- Job: ends a robot carriage's travel with a polyurethane buffer, and gives the fixed drive belt's tensioning screws something to pull against.
- Datum: the beam's flat top, and the face that looks at the carriage.
- The carriage's nose arrives 46 to 66.5 mm above the beam. The buffer is 25 mm across, with an M6 stud 12 mm long.
- Two M6 x 60 screws, 20 mm apart and 5.8 mm above the beam, pull a belt clamp that begins 8 mm in front of the face. They need 12 mm of thread in it and pull up to 2 kN together.
- Buffer load: 2 kN, a slow overrun with the motor still pushing.
- Room: 57 mm behind the face, screw heads included; 66 mm across.
- 120 a year.

Two loads act here: 2 kN high up on the buffer and 2 kN low down from the belt. A solid block of 6061, milled and anodised, takes both without a weld.

The buffer's thread sits 54 mm up, so the buffer meets the nose nearly over its full face. That push tips the block about its rear edge. The two M8 screws therefore stand near the front, 11 mm from the face, where they have a lever of 29 mm. Each takes 2000 x 54 / 29 / 2 = 1.9 kN. Their heads sink deep, with 20 mm of metal below them.

The block is 40 mm long: 60 mm of screw less these 40 and the 8 mm gap leaves the 12 mm of thread wanted. It is 62 mm wide and 67 mm high, with its upper rear corner cut away. The tensioning screws pass between the M8 screws with about 3 mm of metal on either side.

The part in CadQuery (millimetres):

```python
"""Traverse stop. Carries a buffer on its face x = 0, and the belt's two jack screws."""

import cadquery as cq

PITCH = {3: 0.5, 4: 0.7, 5: 0.8, 6: 1, 8: 1.25, 10: 1.5, 12: 1.75, 20: 2.5}
CLEARANCE = {3: 3.4, 4: 4.5, 5: 5.5, 6: 6.6, 8: 9, 10: 11, 12: 13.5, 20: 22}
COUNTERBORE = {4: 8, 5: 10, 6: 11, 8: 15, 10: 18}
JACK_PITCH = 20
JACK_Z = 5.8
BUFFER_STUD = 12
STOP_L, STOP_W, STOP_H, STOP_BUFFER_Z, STOP_FOOT = 40, 62, 67, 54, 20
STOP_HOLES = [(11, -21), (11, 21)]


def tap_drill(m):
    return {8: 6.8, 12: 10.2}.get(m, m - PITCH[m])


def tap(body, plane, m, depth):
    """A blind thread; its drill goes three pitches deeper."""
    return (
        body.copyWorkplane(plane)
        .circle(m / 2)
        .cutBlind(depth)
        .copyWorkplane(plane)
        .circle(tap_drill(m) / 2)
        .cutBlind(depth + 3 * PITCH[m])
    )


jacks = True

stop = (
    cq.Workplane("XZ")
    .polyline([(0, 0), (STOP_L, 0), (STOP_L, STOP_H - 26), (STOP_L - 18, STOP_H), (0, STOP_H)])
    .close()
    .extrude(STOP_W / 2, both=True)
)
stop = (
    stop.copyWorkplane(cq.Workplane("XY", origin=(0, 0, STOP_H)))
    .pushPoints(STOP_HOLES)
    .cboreHole(CLEARANCE[8], COUNTERBORE[8], STOP_H - STOP_FOOT)
)
if jacks:
    stop = (
        stop.copyWorkplane(cq.Workplane("YZ"))
        .pushPoints([(-JACK_PITCH / 2, JACK_Z), (JACK_PITCH / 2, JACK_Z)])
        .circle(CLEARANCE[6] / 2)
        .cutBlind(STOP_L)
    )
stop = tap(stop, cq.Workplane("YZ", origin=(0, 0, STOP_BUFFER_Z)), 6, BUFFER_STUD + 2)

result = stop
```
